A salt tank's neck meets the underside of a dishwasher's tub floor, and the joint must hold the wash water in. Datum: the neck's axis and its flat top.
- The floor sheet lies 5 mm above the flat. Three 8 mm posts on a 40 mm radius set this distance; between them the sheet may bow up by 1 mm.
- Round the flat stands a rim, 51 mm inside radius at its foot, 4.4 mm high.
- Water is on the inside, a few centimetres deep, at up to 70 °C, with detergent and salt.
- Three screws pull the joint together and should not have to crush the seal.
- The seal must stay in place while the tank is lifted in from below.
- One a machine, 200,000 a year.

The sheet may bow by 1 mm, so a solid ring would have to be squeezed hard to follow it. A thin lip does it with little force. The ring is pressed in EPDM, which stands hot detergent and salt, and is soft enough for the lip to strip from the mould.

The foot is 6.5 mm wide, from radius 44.7 to 51.2 mm. It clears the posts by 0.7 mm, and is 0.2 mm larger than the rim's foot, so it grips there while the tank is lifted in.

The lip is about 1.5 mm thick and stands 7 mm high when free. In the 5 mm gap it bends by 2 mm, and where the sheet bows up, 1 mm is still left. It leans inward, toward the water, whose pressure then pushes it against the floor.

The part in CadQuery (millimetres):

```python
"""Neck gasket."""

import cadquery as cq

SEAL_GAP = 5
SEAL_W = 6.5
SEAL_SQUEEZE = 2
NECK_R = 53

r = NECK_R - 1.8
squeeze = SEAL_SQUEEZE

tip = SEAL_GAP + squeeze
seal = (
    cq.Workplane("XZ")
    .polyline([
        (r - SEAL_W, 0),
        (r, 0),
        (r, 1.8),
        (r - 4.6, tip),
        (r - 5.7, tip - 1),
        (r - 1.9, 1.5),
        (r - SEAL_W, 1.5),
    ])
    .close()
    .revolve(360, (0, 0), (0, 1))
)

# Root of the lip
seal = (
    seal.edges("%CIRCLE")
    .edges(cq.selectors.RadiusNthSelector(3))
    .fillet(0.6)
)

result = seal
```
